- Joins the vacuum line of a spin coater outside its rear panel, and drops liquid into a jar before it reaches valve and pump.
- Datum: panel's outer face, jar's sealing plane, jar's centreline; x sideways, z up.
- Panel: M3 screws at (±16, 6) and (±16, 29).
- Through the panel come an M5 hose fitting from the chuck at (−8.5, 18.5) and an M5 vacuum switch at (8.5, 18.5).
- A valve seats on the same face: 2 mm ports at (0, 39) from the chuck and (0, 47) to the pump, each with an O-ring 6 mm across; M3 at (±11, 43).
- The pump's M5 fitting points rearward.
- Jar from below: M30 × 1.5 neck, 9 mm long; flange 40 mm across, to stay 2 mm off the panel; face O-ring 35 mm outside.
- An M5 filter, 9 mm long, must hang above the liquid.
- 81 mm is free behind the panel.
- 0.7 bar below room pressure; resist and solvents. 100 a year.

Air has to turn from the panel into the jar, up through the filter and back to the valve. I mill the head from 6061 bar, which bears these solvents, and drill every passage from an outer face or through the jar's opening. No hole needs a plug.

- The jar's axis lies 22 mm behind the panel, which leaves its 40 mm flange the 2 mm asked for.
- The lower part is 40 × 42 mm and 24 mm high, and gives the jar's O-ring a full flat face. Above it only valve, pump port and two panel screws remain, so the head steps back to 20 mm deep, up to 55 mm high.
- The M30 thread is 12 mm deep, 3 mm more than the neck. The roof lies at 14.5 mm.
- Hose and switch open downward through 3.4 mm holes in the roof. Liquid falls into the jar while air leaves through the filter beside them.
- On the jar's roof the vacuum acts with 638 mm² × 0.07 = 45 N, little for 9.5 mm of metal.

CAD program (CadQuery, mm):

```python
"""Trap head."""

import cadquery as cq

SIDES = (-1, 1)
CLEAR = {3: 3.4, 4: 4.5}  # clearance holes
PITCH = {3: 0.5, 4: 0.7, 5: 0.8}
PORT = 5
PORT_THREAD = 7
TRAP_W = 40
TRAP_H = 55
TRAP_STEP = 24
TRAP_BACK = 20
JAR_GAP = 2  # between the jar's knurled flange and the panel
JAR_Y, TRAP_DEPTH = JAR_GAP + TRAP_W / 2, JAR_GAP + TRAP_W
TRAP_SCREWS, TRAP_THREAD = [(s * 16, z) for z in (6, 29) for s in SIDES], 9
TRAP_PORTS = [(s * 8.5, 18.5) for s in SIDES]
TRAP_ROOF, TRAP_TAPPED, TRAP_DROP_Y, TRAP_RISER_Y = 14.5, 12, JAR_Y + 2, JAR_Y - 6
JAR_THREAD = 30
JAR_PITCH = 1.5
VALVE_Z = 43
VALVE_ORIFICE = 2
VALVE_SCREWS = (-11, 11)
VALVE_PORTS = (-4, 4)
TRAP_FACE = cq.Workplane("XZ")  # the head's face on the rear panel; z points into the case

passage, (chuck, pump) = (PORT - PITCH[PORT]) / 2, (VALVE_Z + z for z in VALVE_PORTS)

# the origin is the middle of its lower edge on the rear panel
head = (
    cq.Workplane("YZ")
    .polyline([(0, 0), (TRAP_DEPTH, 0), (TRAP_DEPTH, TRAP_STEP), (TRAP_BACK, TRAP_STEP), (TRAP_BACK, TRAP_H), (0, TRAP_H)])
    .close()
    .extrude(TRAP_W / 2, both=True)
)
head = (
    head.copyWorkplane(cq.Workplane("XY"))
    .pushPoints([(0, JAR_Y)]).circle(JAR_THREAD / 2).cutBlind(TRAP_TAPPED)
    .pushPoints([(0, JAR_Y)]).circle((JAR_THREAD - JAR_PITCH) / 2).cutBlind(TRAP_ROOF)
)
for x, z in TRAP_PORTS:
    head = (
        head.copyWorkplane(TRAP_FACE)
        .pushPoints([(x, z)]).hole(PORT, PORT_THREAD)
        .pushPoints([(x, z)]).hole(2 * passage, TRAP_DROP_Y + passage)
        .copyWorkplane(cq.Workplane("XY"))
        .pushPoints([(x, TRAP_DROP_Y)]).circle(CLEAR[3] / 2).cutBlind(z)
    )
head = (  # from the filter up to the valve
    head.copyWorkplane(cq.Workplane("XY", origin=(0, 0, TRAP_ROOF)))
    .pushPoints([(0, TRAP_RISER_Y)]).circle(PORT / 2).cutBlind(PORT_THREAD)
    .pushPoints([(0, TRAP_RISER_Y)]).circle(passage).cutBlind(chuck + passage - TRAP_ROOF)
)
head = (
    head.copyWorkplane(TRAP_FACE)
    .pushPoints([(0, chuck)]).hole(VALVE_ORIFICE, TRAP_RISER_Y)
    .pushPoints(TRAP_SCREWS + [(x, VALVE_Z) for x in VALVE_SCREWS]).hole(3, TRAP_THREAD)
)
head = (
    head.copyWorkplane(cq.Workplane("XZ", origin=(0, TRAP_BACK, 0)))
    .pushPoints([(0, pump)]).circle(PORT / 2).cutBlind(PORT_THREAD)
    .pushPoints([(0, pump)]).circle(VALVE_ORIFICE / 2).cutBlind(TRAP_BACK)
)

result = head
```
